This is the top cover between the hood and the mast of a driverless forklift, 40 a year. It falls 4.5° toward the mast. Measure u along that slope, rearward from the seam with the hood, and y from the centreline.

- The hood is 850 wide, and the flanks must line up. It has an open slot 107 wide, in which a 101.6 mm square post with 9.5 corners stands. The post's rear face is at u = −59. The slot behind the post must be closed, leaving 2.8 mm at the post for a foam seal.
- A frame plate lies directly below, with M6 threads at u = 48, y = ±125 and ±345, and at u = 210, y = ±125.
- The side panels' top edges lie 4 mm outside the flanks and 51 below the top face.
- The body ends at u = 652.
- Seven hoses and cables rise at u = 577, between y = −40 and 110, and need room to be fitted.
- A tie of the lifting mast travels up and down through the cover's height. It is 454 wide, centred, and reaches forward to u = 633.

It carries only hand loads. Drips must run off.

A cover with only hand loads and a frame plate under it can be thin: 1.9 mm DC01 sheet, laser-cut, with one bend along each side, then powder coated. At 40 a year no press tool is worth having.

The flanks are 850 apart, as on the hood. They hang 75 deep, 24 past the side panels' top edges, so drips run down behind the side panels, outside the equipment.

A tongue 106 wide runs forward from the front edge and fills the hood's slot up to the post, with 0.5 mm of play on each side. Its end stops 2.8 short of the post, and its corners follow the post's rounding.

The rear edge has a notch 500 wide and 114 deep. It starts at u = 538, so the hoses at 577 clear its edge, and it leaves hand room on both sides of them. The mast's tie passes through it with 23 to spare on each side and 95 in front. Its corners are rounded to 8.

Six 6.6 mm holes match the frame's threads. The front edge stands 1 mm back from the seam.

The part in CadQuery (millimetres):

```python
"""Deck. x runs forward up the slope from the seam, so u = -x; the top face is z = 0."""

from math import cos, radians
import cadquery as cq

T2 = 1.9
CLEAR = {6: 6.6}  # clearance holes
SIDES = (-1, 1)  # right, left
seam_x = 770
hood_y = 425
deck_slope = 4.5
hood_skirt, deck_length, deck_notch = 75, 652, (114, 250)
post_gap = 2.8
deck_screws = [(u, s * y) for u, y in ((-210, 125), (-48, 125), (-48, 345)) for s in SIDES]
post_x = 880
post_size = 101.6
bend_r = 4  # inside radius


def channel(width, height, top, r):
    """A block as long as the folded sheet, with its two upper long edges rounded."""
    return (
        cq.Workplane("XY", origin=(-deck_length, 0, top - height))
        .box(deck_length - 1, width, height, centered=(False, True, False))
        .edges("|X and >Z")
        .fillet(r)
    )


# The bent sheet, with a skirt down each side
sheet = channel(2 * hood_y, hood_skirt, 0, bend_r + T2).cut(
    channel(2 * (hood_y - T2), hood_skirt - T2, -T2, bend_r)
)

# The tongue that reaches forward to the post, whose corners are cut off
half, flat = post_size / 2 + post_gap, post_size / 2 - 4.5
x0, x1 = [(post_x - x - seam_x) / cos(radians(deck_slope)) for x in (flat, half)]
side = [(-1, half - 0.5), (x0 - 2, half - 0.5), (x0 - 2, half - 2), (x1, flat)]
tongue = (
    cq.Workplane("XY", origin=(0, 0, -T2))
    .polyline(side + [(x, -y) for x, y in reversed(side)])
    .close()
    .extrude(T2)
)

notch = (
    cq.Workplane("XY", origin=(-deck_length, 0, 0))
    .box(2 * deck_notch[0], 2 * deck_notch[1], 400)
    .edges("|Z")
    .fillet(8)
)

result = (
    sheet.union(tongue)
    .cut(notch)
    .copyWorkplane(cq.Workplane("XY"))
    .pushPoints(deck_screws)
    .hole(CLEAR[6])
)
```
